A robot plays Tower of Hanoi, and its discs need something to stack on. The peg stands on a 6 mm plate with a 5.5 mm hole, and an M5 x 12 screw comes up through it. Take the plate's top as datum.

The discs have a 12 mm bore and are 26 high; two may lie on one peg, with a good length still showing. A forked finger with a 14 mm slot passes round the peg at every height. The robot may set a disc down up to 1.5 mm off centre. A visitor may push the tip sideways with 50 N. Indoors, handled by the public. Each set has three pegs, so 300 a year.

Bright 6061-T6 bar of 10 mm already has the diameter and finish that this needs, so the peg is only sawn, chamfered and tapped.

Ten millimetres leaves 1 mm all round in the disc's bore and 2 mm on each side in the finger's slot. The tip has a 1 mm chamfer. Together with the play, a disc may come down 2 mm off centre and still find its way.

The peg is 94 long, so 42 mm show above two discs. A 50 N push at the tip gives 4.7 N m at the foot. With the M5 hole in it the section there is 92 mm³, and the stress 51 MPa, far below yield.

The thread is 8 deep and takes the 6 mm of screw that come through the plate. The foot's edge is broken by only 0.3, which keeps its seat wide.

The model, in FreeCAD:

```python
"""Stand peg, drawn upside down: z = 0 is its tip, and the tapped foot at z = 94 stands on the plate's top."""

import math
import FreeCAD as App
import Part
from FreeCAD import Vector

PITCH = {3: 0.5, 4: 0.7, 5: 0.8, 6: 1, 8: 1.25, 10: 1.5}
TAP_DRILL = {3: 2.5, 4: 3.3, 5: 4.2, 6: 5, 8: 6.8, 10: 8.5}
DRILL_POINT = 140
PEG_D = 10
PEG_H = 94


def rod_end_hole(length, d=5, depth=8):
    """The tapped hole in the rod's top end."""
    # To the end of the full diameter.
    drill_depth = depth + 2 * PITCH[d]
    core = TAP_DRILL[d] / 2
    point = core / math.tan(math.radians(DRILL_POINT / 2))
    return [
        Part.makeCylinder(d / 2, depth, Vector(0, 0, length - depth)),
        Part.makeCylinder(core, drill_depth, Vector(0, 0, length - drill_depth)),
        Part.makeCone(0, core, point, Vector(0, 0, length - drill_depth - point)),
    ]


def rod(d, length):
    """A round rod, chamfered 1 at its tip and 0.3 at its foot."""
    body = Part.makeCylinder(d / 2, length)
    body = body.makeChamfer(1, [e for e in body.Edges if e.BoundBox.ZMax < 0.01])
    return body.makeChamfer(0.3, [e for e in body.Edges if e.BoundBox.ZMin > length - 0.01])


peg = rod(PEG_D, PEG_H)
for tool in rod_end_hole(PEG_H):
    peg = peg.cut(tool)

result = peg.removeSplitter()
Part.show(result)
```
